- Gives 95 W to about 6.6 l/s of air flowing along +y, inside a processor cooler.
- Datum: processor's centre in plan, z = 0 at the underside of the stack, where it rests on a 2 mm wall at y = 14 to 16.
- Heat arrives through six upright copper tubes, 6 mm in diameter, at x = ±27 and y = −6.3, 1.5 and 9.3. Three keep their full diameter up to z = 47.5, the others up to z = 42; all end at z = 50.
- Duct around it: inner sides at x = ±33.5, roof at z = 50.5. Its rear edge runs from y = 25 at x = ±30.5 back to 34.5 in the middle.
- In front, flanges end at y = −14 where |x| is over 19, and M3 screw tips reach y = −12 at x = ±25.
- Mass: 120 g at most.
- Yearly need: 30,000 stacks.

Aluminium keeps the stack near 90 g; copper would weigh over three times as much. I use 28 plates of half-hard 1050, 0.4 mm thick at 1.8 mm pitch, 49.0 mm in all. The 1.5 mm left under the roof is close to the 1.4 mm between plates, so air has no easier way over the top.

At 840,000 plates a year, a progressive die makes them all to one outline. Drawn collars with a 5.92 mm bore press onto the 6 mm tubes, so no solder is needed. Collars and side flanges set the pitch, and the flanges close the sides.

The plates are 66.4 mm wide and follow the duct's bowed rear edge 1 mm inside it. In front they reach y = −13 in the middle but stand back to −11.2 at the corners, 0.8 mm clear of the screw tips.

The top four plates miss the three tubes that narrow at z = 42, and the topmost touches none. I accept that for the extra area.

The model, in FreeCAD:

```python
"""Fin stack."""

import FreeCAD as App
import Part
from FreeCAD import Vector

SHROUD_REAR = 25
BOW_W, BOW_APEX, BOW_R = 61, 16, 50  # the top's rear edge: two slopes, rounded where they meet
SIDE_SCREW_Y = (-10.5, 13.5)
PIPE_D = 6
PIPE_PITCH = 7.8
PIPE_FLAT = 30  # straight across the whole lid; the bends begin beyond it
PIPE_R = 12  # two diameters, tighter than the usual three: the legs must stand upright under the lowest fin
LEG_X = PIPE_FLAT / 2 + PIPE_R
PIPE_SHIFT = sum(SIDE_SCREW_Y) / 2  # the legs rise between the shroud's screws
PIPE_Y = [PIPE_SHIFT + k * PIPE_PITCH for k in (-1, 0, 1)]
LEGS = [(side * LEG_X, y) for side in (-1, 1) for y in PIPE_Y]
FIN_T = 0.4
FIN_PITCH = 1.8
FIN_COUNT = 28
FIN_W, FIN_FRONT, FIN_GAP = 66.4, -13, 1
FIN_NOSE, FIN_CORNER = 19, -11.2  # the front corners stand back from the fan's screws
FIN_HOLE = PIPE_D - 0.08  # the collars: a press fit

half, rear = FIN_W / 2, SHROUD_REAR - FIN_GAP
height = (FIN_COUNT - 1) * FIN_PITCH + FIN_T


def upright_edges(shape):
    return [e for e in shape.Edges if e.BoundBox.ZLength > FIN_T / 2]


right = [
    (FIN_NOSE, FIN_FRONT),
    (FIN_NOSE + FIN_CORNER - FIN_FRONT, FIN_CORNER),
    (half, FIN_CORNER),
    (half, rear),
    (BOW_W / 2, rear),
]
outline = right + [(0, rear + BOW_APEX)] + [(-x, y) for x, y in reversed(right)]
wire = Part.makePolygon([Vector(x, y, 0) for x, y in outline + outline[:1]])
fin = Part.Face(wire).extrude(Vector(0, 0, FIN_T))
apex = max(upright_edges(fin), key=lambda e: e.CenterOfMass.y)
fin = fin.makeFillet(BOW_R, [apex])
front = [
    e
    for e in upright_edges(fin)
    if e.CenterOfMass.y < FIN_CORNER + 0.1 and abs(e.CenterOfMass.x) < half - 1
]
fin = fin.makeFillet(1, front)

# zipper flanges and collars reach from plate to plate; the locks are left out
flanges = [
    Part.makeBox(FIN_T, rear - FIN_CORNER, height, Vector(x, FIN_CORNER, 0))
    for x in (-half, half - FIN_T)
]
collars = [Part.makeCylinder(FIN_HOLE / 2 + FIN_T, height, Vector(x, y, 0)) for x, y in LEGS]
holes = [Part.makeCylinder(FIN_HOLE / 2, height, Vector(x, y, 0)) for x, y in LEGS]

fins = [fin.translated(Vector(0, 0, k * FIN_PITCH)) for k in range(FIN_COUNT)]
stack = fins[0].multiFuse(fins[1:] + flanges + collars)

result = stack.cut(holes).removeSplitter()
Part.show(result)
```
